This part holds the fixed shaft of a hub motor and slides up and down on two vertical posts, as the sprung wheel mount of a small indoor robot. We need 1,000 a year.

Datum: the shaft's axis.
- Shaft: 15 mm, 12 across horizontal flats; the flatted end is 25 long. Torque peaks at 12 N m.
- A flat plate closes on the upper flat, with two 6.6 holes 15 either side of the axis.
- Posts: 12 mm, 42 either side of the axis, through the middle of the shaft's 25 mm. Each runs in a ball bushing, 21 outside and 57 long, whose lower end sits 17.5 below the axis.
- A spring pushes down on each bushing, up to 60 N.
- Rubber stops on the posts, 22 across, must meet the underside after 10 mm of downward travel; their tops are 29.5 below the axis.
- The wheel's middle is 39 outboard of the posts and may carry 250 N.

The carrier is one 25 × 114 × 25 block of 6061-T6, sawn from bar and milled. Its width follows the shaft's 25 mm seat, and its underside lies 19.5 below the axis to meet the stops.

The shaft lies in a notch 15.2 wide and 11.5 deep. The flats are 12 apart, so the clamp plate stands 0.5 clear of the block and its screws press on the shaft. Each flat is 9 wide, so 12 N m asks for 12,000 / 9 = 1.3 kN of clamping, little for two M6 screws. Their threads are 14 deep.

Each bushing sits in a 21 bore, 23 deep, on a 2 mm lip with a 14 hole for the post. The lip takes the spring's push, so the fit needn't. The bores leave 2 mm of wall at the sides; the bushing's steel sleeve backs it up. A 0.5 chamfer leads the bushing in.

The part in FreeCAD (millimetres):

```python
"""Wheel carrier. The origin is in the middle of its top, 5.5 above the shaft's axis; the shaft lies along x."""

import FreeCAD as App
import Part
from FreeCAD import Vector

SHAFT_D, SHAFT_FLATS = 15, 12
POST_Y = 42
CARRIER_W, CARRIER_L, CARRIER_H, CLAMP_GAP = 25, 114, 25, 0.5
CLAMP_SCREW_Y = 15
CLAMP_THREAD = 14
BUSH_D = 21
BUSH_SEAT = 23
BUSH_LIP_D = 14
DOWN = Vector(0, 0, -1)


def box_down(width, length, height):
    return Part.makeBox(width, length, height, Vector(-width / 2, -length / 2, -height))


def holes(part, d, spots, depth=CARRIER_H):
    """Round holes down from the top, in the part being built."""
    return part.cut([Part.makeCylinder(d / 2, depth, Vector(x, y, 0), DOWN) for x, y in spots])


def tap_drill(thread):
    return {3: 2.5, 4: 3.3, 5: 4.2, 6: 5}[thread]


part = box_down(CARRIER_W, CARRIER_L, CARRIER_H)
part = part.cut(box_down(CARRIER_W, SHAFT_D + 0.2, SHAFT_FLATS - CLAMP_GAP))
posts, screws = [(0, s * POST_Y) for s in (1, -1)], [(0, s * CLAMP_SCREW_Y) for s in (1, -1)]
part = holes(part, BUSH_LIP_D, posts)
part = holes(part, BUSH_D, posts, depth=BUSH_SEAT)
part = part.cut([Part.makeCone(BUSH_D / 2 + 0.5, BUSH_D / 2, 0.5, Vector(x, y, 0), DOWN) for x, y in posts])
part = holes(part, tap_drill(6), screws)
part = holes(part, 6, screws, depth=CLAMP_THREAD)

result = part.removeSplitter()
Part.show(result)
```
